Bottom of a small robot's box-shaped trunk, 158 wide, two a year. Datum: its underside at z = 0, x forward, y from the centreline.

- Two waist brackets below, with M3 screws from underneath at x = -31 and -2, y = ±53. They pass on 6.2 N m of tilting torque at stall.
- Back wall: outer face at x = -62. Its foot lies on the floor, with M2 threads at x = -55, y = ±17, ±51 and ±70.
- Front wall: inner face at x = 11. M2 screws come through it at z = -5.5, y = ±20, ±54 and ±72.
- A battery tray on the front wall starts at z = 7, and the battery covers the front pair of M3 screws.
- Cables pass at x = -37.5, y = ±26, in grommets for 16 mm holes.

Each waist bracket takes half the torque on screws 29 mm apart: 3.1 / 0.029 = 107 N per screw. Nobody can hold a nut under the battery, so the four holes are drilled to 4.2 for M3 clinch nuts.

The rest is one laser-cut sheet of 2 mm 5052-H32 with a single fold. The front edge turns down 11 mm. Turned up, the flange would run into the battery tray, which starts at z = 7. The front wall's six screws go into M2 threads in this flange, and 2 mm of sheet gives them five turns.

The back wall brings its own threaded foot, so the rear edge stays flat with six 2.2 clearance holes. The grommet holes lie between that foot and the battery. Eight more 2.2 holes are spare.

CAD program (FreeCAD, mm):

```python
"""Floor plate."""

import math

import FreeCAD as App
import Part
from FreeCAD import Vector

SHEET, THIN, THICK = 2, 1.5, 3
RADIUS = {THIN: 1.5, SHEET: 2, THICK: 4}  # inside a fold
CLEAR = {2: 2.2, 2.5: 2.7, 3: 3.4}  # clearance holes, ISO 273
LIP = 11  # a plain flange, over the outside
CLINCH_HOLE = 4.2
CHEEK_SCREWS = [(-31, 53), (-2, 53)]
TORSO_HALF = 79
TORSO_BACK = -62
TORSO_FRONT = 11
BACK_SCREW_X, BACK_SCREW_Y = -55, (17, 51, 70)
FLOOR_HOLES = [(-6, 71), (2, 71), (-9, 49), (BACK_SCREW_X, 61)]
FRONT_SCREW_Y, FRONT_SCREW_Z = (20, 54, 72), -5.5
FLOOR_CABLE_AT = (-37.5, 26)
GROMMET_HOLE = 16
X = Vector(1, 0, 0)
Y = Vector(0, 1, 0)
Z = Vector(0, 0, 1)


def both(points):
    """The points, and their mirror images across x = 0."""
    return [(s * x, y) for x, y in points for s in (-1, 1)]


def across(points):
    """The points, and their mirror images across y = 0."""
    return [(x, s * y) for x, y in points for s in (-1, 1)]


def flange(root, out, up, height, t=SHEET):
    """Section of a fold and its leg. root: where the fold starts, on its outer face; out: along the sheet; up: along the leg."""
    r = RADIUS[t]
    c = math.sqrt(0.5)

    def at(x, y):
        return root + out * x + up * y

    outer = Part.Arc(at(0, 0), at((r + t) * c, (r + t) * (1 - c)), at(r + t, r + t))
    leg = Part.makePolygon([at(r + t, r + t), at(r + t, height), at(r, height), at(r, r + t)])
    inner = Part.Arc(at(r, r + t), at(r * c, r + t - r * c), at(0, t))
    end = Part.LineSegment(at(0, t), at(0, 0))
    return Part.Face(Part.Wire([outer.toShape()] + leg.Edges + [inner.toShape(), end.toShape()]))


FOLD = RADIUS[SHEET] + SHEET  # what a fold takes of the outside size
BACK_SCREWS = across([(BACK_SCREW_X, y) for y in BACK_SCREW_Y])
FRONT_SCREWS = both([(y, FRONT_SCREW_Z) for y in FRONT_SCREW_Y])

floor = Part.makeBox(
    TORSO_FRONT - FOLD - TORSO_BACK, 2 * TORSO_HALF, SHEET, Vector(TORSO_BACK, -TORSO_HALF, 0)
)
lip = flange(Vector(TORSO_FRONT - FOLD, -TORSO_HALF, SHEET), X, Z * -1, LIP)
floor = floor.fuse(lip.extrude(Y * (2 * TORSO_HALF))).removeSplitter()

holes = []
for points, diameter in [
    (BACK_SCREWS + across(FLOOR_HOLES), CLEAR[2]),
    (across(CHEEK_SCREWS), CLINCH_HOLE),
    (across([FLOOR_CABLE_AT]), GROMMET_HOLE),
]:
    holes += [Part.makeCylinder(diameter / 2, SHEET, Vector(x, y, 0), Z) for x, y in points]
holes += [Part.makeCylinder(1, SHEET, Vector(TORSO_FRONT - SHEET, y, z), X) for y, z in FRONT_SCREWS]

result = floor.cut(holes)
Part.show(result)
```
